- 2,000 a year, for a shaft coupling with a flexible pack at each end of this part.
- It passes 320 Nm, 560 Nm at peak, from pack to pack at up to 3,000 rpm.
- Each pack's centre lies 3.25 mm outside an end face and tilts 1°. Together they must allow 0.6 mm of sideways shaft offset.
- Datum: first end face, axis. On a 37 mm radius, 6.1 h6 shanks enter 4.5 mm at 60°, 180° and 300°; free heads (10 mm, on 11 mm washers) reach 7.5 mm in at 0°, 120° and 240°. At the second end the two sets change places.
- Each shank's M6 end reaches 15 mm in, its last 0.5 mm chamfered, and must fill a nut 8 high and 11.6 over corners.
- For service, the heads back a further 21.5 mm inward, once the screws opposite are out. A 5 mm hexagon bit reaches them through the opposite shank holes.
- Room: 100 mm across, 55 mm long. Damp indoor air.

Withdrawing the screws sets the length. Two flanges of 6.5 mm, a head standing 1 mm proud and 21.5 mm of travel need 35.5 mm; I make it 40. The pack centres are then 46.5 mm apart, good for 0.81 mm of offset at 1°.

Between the flanges the body is a tube, 62 mm outside so that the nuts fit beside it, and 54 mm inside. The peak gives it only 28 MPa in shear. The shanks press on their holes with 5,045 / (4.5 x 6.1) = 184 MPa. Plain C45 carries both, so alloy steel would buy nothing.

It is turned from thick tube. The 27 mm waist is wide enough for a grooving tool, with R0.5 at its roots. The holes are drilled and reamed from both ends: 6.1 mm for the shanks, which also passes the bit's 5.8 mm corners, and 11.8 mm round the heads. The flanges are 88 mm across.

CAD program (build123d, mm):

```python
"""Spacer. From z = 0 to its length; the two hole patterns are one step apart."""

from build123d import *

FLANGE_D, FLANGE_T = 88, 6.5
BODY_D = 62
ROOT_R, EDGE = 0.5, 0.3
BOLTS, BOLT_CIRCLE = 6, 74
BOLT_STEP = 360 / BOLTS
FIT_D = 6.1  # H7, for the screws' shanks; a 5 mm hexagon bit passes through
CLEAR_D = 11.8  # clears a screw's head
SPACER_L = 40
SPACER_BORE = 54
LOW = (Align.MIN, Align.MIN)


def flange_holes(z, start):
    """Three large holes from the angle start, and three reamed ones between them."""
    with BuildSketch(Plane.XY.offset(z)) as holes:
        with PolarLocations(BOLT_CIRCLE / 2, BOLTS // 2, start):
            Circle(CLEAR_D / 2)
        with PolarLocations(BOLT_CIRCLE / 2, BOLTS // 2, start + BOLT_STEP):
            Circle(FIT_D / 2)
    return holes.sketch


def corners(sketch, d):
    """The corners of a half section that lie on the diameter d, lowest first."""
    return sketch.vertices().filter_by(lambda v: abs(v.X - d / 2) < 1e-6).sort_by(Axis.Y)


with BuildPart() as spacer:
    with BuildSketch(Plane.XZ) as section:
        with Locations((SPACER_BORE / 2, 0)):
            Rectangle((FLANGE_D - SPACER_BORE) / 2, SPACER_L, align=LOW)
        with Locations((BODY_D / 2, FLANGE_T)):
            Rectangle(FLANGE_D / 2, SPACER_L - 2 * FLANGE_T, align=LOW, mode=Mode.SUBTRACT)
        fillet(corners(section, BODY_D), ROOT_R)
        chamfer(corners(section, FLANGE_D) + corners(section, SPACER_BORE), EDGE)
    revolve(axis=Axis.Z)
    extrude(flange_holes(0, 0), FLANGE_T + ROOT_R, mode=Mode.SUBTRACT)
    extrude(flange_holes(SPACER_L, BOLT_STEP), -FLANGE_T - ROOT_R, mode=Mode.SUBTRACT)

result = spacer.part
```
